At the end of a level slide, this plate carries an upright axis of either of two sizes. Heights count from the back of the level axis's base, widths from the middle. The slide's end is 80 mm wide, from 40 to 112 mm height, with room for screws in its web at ±32/105 and skirts at ±35/47, and 4 mm dowels at ±23/105.

A motor rod with an M10 thread ends at height 29 and pushes with 1,024 N; it is held between two pairs of spherical washers, 21 × 6 mm. Two 18 mm buffers, 20 mm long, at ±22/72 must stand 14 mm out of the back. The upright axes lie flat on the front: one with M5 on a 60 mm square from height 26, one with M4 on a 48 mm square from height 5, each with two 9 mm sleeves. The right edge, seen from the front, takes fittings on three M4 at heights 62, 69 and 76 and, with the small axis, the gripper's 18 mm wide cable socket on two M4 at 17.5 and 34.5. Hitting the end stops brings about 1,600 N m about the top edge. Make 300 a year.

The end-stop blow decides the screws. About the top edge, the lower pair has a lever of 65 mm and takes nearly all of 1,600 N m: about 12 kN each. M6 of class 12.9 has a proof load of 19.5 kN, so all four are M6. The lower heads come too near the edge for closed counterbores and lie in notches open to the side.

Thickness follows from the rod. Outer washers, low screw head and 0.5 mm of clearance need a 12.5 mm recess, since an axis lies flat over it. With a 7.5 mm floor that makes 20 mm, milled from 6061-T6 plate in three set-ups: front, back and one edge.

Both hole squares fit on one plate. The small axis's lower sleeve sits at height 5, so I take the plate down to −4, which leaves 4.5 mm of metal under the seat instead of 0.5 mm. One dowel has a hole and the other a slot, so their distance may stray.

CAD program (CadQuery, mm):

```python
"""Front plate."""

import cadquery as cq

PITCH = {4: 0.7, 5: 0.8}  # ISO 261: coarse
CLEARANCE = 6.6  # ISO 273 medium
COUNTERBORE = 11  # DIN 974
SEAT = (9, 2.1)  # H7 seats for centring sleeves: diameter, depth
EDGE_CHAMFER = 1.5
DOWEL_SLOT = (1, 0.02)  # the plate's slot: longer, wider
WIDTH, HEIGHT, THICKNESS = 80, 112, 20
FRONT_PLATE_LOW = -4
FRONT_PLATE_SCREW = 6  # in the Y slide's skirts as in its web: these four carry the whole Z axis
END_SCREWS = ((32, 105), (35, 47))  # x and z of each pair
DOWEL = (4, 12, 23, 105)  # size, length, x, z
BUFFERS = (18, 6, 22, 72)  # diameter, seat, x, z
MOTOR_Z = 29
ROD_THREAD, ROD_HEAD = 10, 6  # DIN 7984
WASHER_HEIGHT, WASHER_ROOM = 6, 24  # DIN 6319 washer pair
Z_BASES = ((60, 5, 26), (48, 4, 5))  # grid, screw, lowest row of screws of each Z base on the front plate
SIDE_HOLES = (62, 69, 76)
TOOL_SOCKET_SCREWS = 17
TOOL_SOCKET_Z = 26


def tap_drill(d):
    return round(d - PITCH[d] + 0.01, 1)


def tap(body, face, points, d, depth):
    """A blind thread is drilled two pitches deeper."""
    return (
        body.copyWorkplane(face)
        .pushPoints(points)
        .cboreHole(tap_drill(d), d, depth, depth + 2 * PITCH[d])
    )


def about(middle, length):
    return middle - length / 2, middle + length / 2


def pairs(x, zs):
    """Points left and right in an end face."""
    return [(side * x, z) for z in zs for side in (-1, 1)]


rear = cq.Workplane("XZ")
front = cq.Workplane("XZ", origin=(0, -THICKNESS, 0))
right = cq.Workplane("YZ", origin=(WIDTH / 2, -THICKNESS / 2, 0))

plate = (
    rear.moveTo(-WIDTH / 2, FRONT_PLATE_LOW)
    .lineTo(WIDTH / 2, FRONT_PLATE_LOW)
    .lineTo(WIDTH / 2, HEIGHT - EDGE_CHAMFER)
    .lineTo(WIDTH / 2 - EDGE_CHAMFER, HEIGHT)
    .lineTo(-WIDTH / 2 + EDGE_CHAMFER, HEIGHT)
    .lineTo(-WIDTH / 2, HEIGHT - EDGE_CHAMFER)
    .close()
    .extrude(THICKNESS)
)

# end screws; heads that come too near an edge lie in open notches
(web_x, web_z), (skirt_x, skirt_z) = END_SCREWS
sunk = FRONT_PLATE_SCREW + 0.5
notch = 2 * FRONT_PLATE_SCREW + 1
plate = (
    plate.copyWorkplane(front)
    .pushPoints(pairs(web_x, [web_z]))
    .cboreHole(CLEARANCE, COUNTERBORE, sunk)
    .copyWorkplane(front)
    .pushPoints(pairs(skirt_x + notch / 2, [skirt_z]))
    .slot2D(notch + COUNTERBORE, COUNTERBORE)
    .cutBlind(-sunk)
    .copyWorkplane(front)
    .pushPoints(pairs(skirt_x, [skirt_z]))
    .hole(CLEARANCE)
)

# rod screw
plate = (
    plate.copyWorkplane(front)
    .pushPoints([(0, MOTOR_Z)])
    .cboreHole(ROD_THREAD + 2, WASHER_ROOM, WASHER_HEIGHT + ROD_HEAD + 0.5)
)

# one dowel has a hole and the other a slot, so that their distance may stray
d, length, x, z = DOWEL
longer, wider = DOWEL_SLOT
depth = length / 2 + 1
drill_point = cq.Solid.makeCone(
    d / 2 - 0.1, 0, 0.3 * d, pnt=cq.Vector(-x, -depth, z), dir=cq.Vector(0, -1, 0)
)
plate = (
    plate.copyWorkplane(rear)
    .pushPoints([(-x, z)])
    .circle(d / 2)
    .cutBlind(depth)
    .cut(cq.Workplane(obj=drill_point))
    .copyWorkplane(rear)
    .pushPoints([(x, z)])
    .slot2D(longer + d + wider, d + wider)
    .cutBlind(depth)
)

# buffer seats
d, seat, x, z = BUFFERS
plate = plate.copyWorkplane(rear).pushPoints(pairs(x, [z])).circle(d / 2).cutBlind(seat)

# fittings and tool socket screws
plate = tap(plate, right, [(0, z) for z in SIDE_HOLES], 4, 7)
plate = tap(plate, right, [(0, z) for z in about(TOOL_SOCKET_Z, TOOL_SOCKET_SCREWS)], 4, 8.5)

for grid, screw, low in Z_BASES:  # one plate takes either Z axis
    points = pairs(grid / 2, (low, low + grid))
    plate = tap(plate, front, points, screw, 14)
    # two opposite corners of the pattern take the centring sleeves
    plate = plate.copyWorkplane(front).pushPoints([points[0], points[-1]]).hole(*SEAT)

result = plate
```
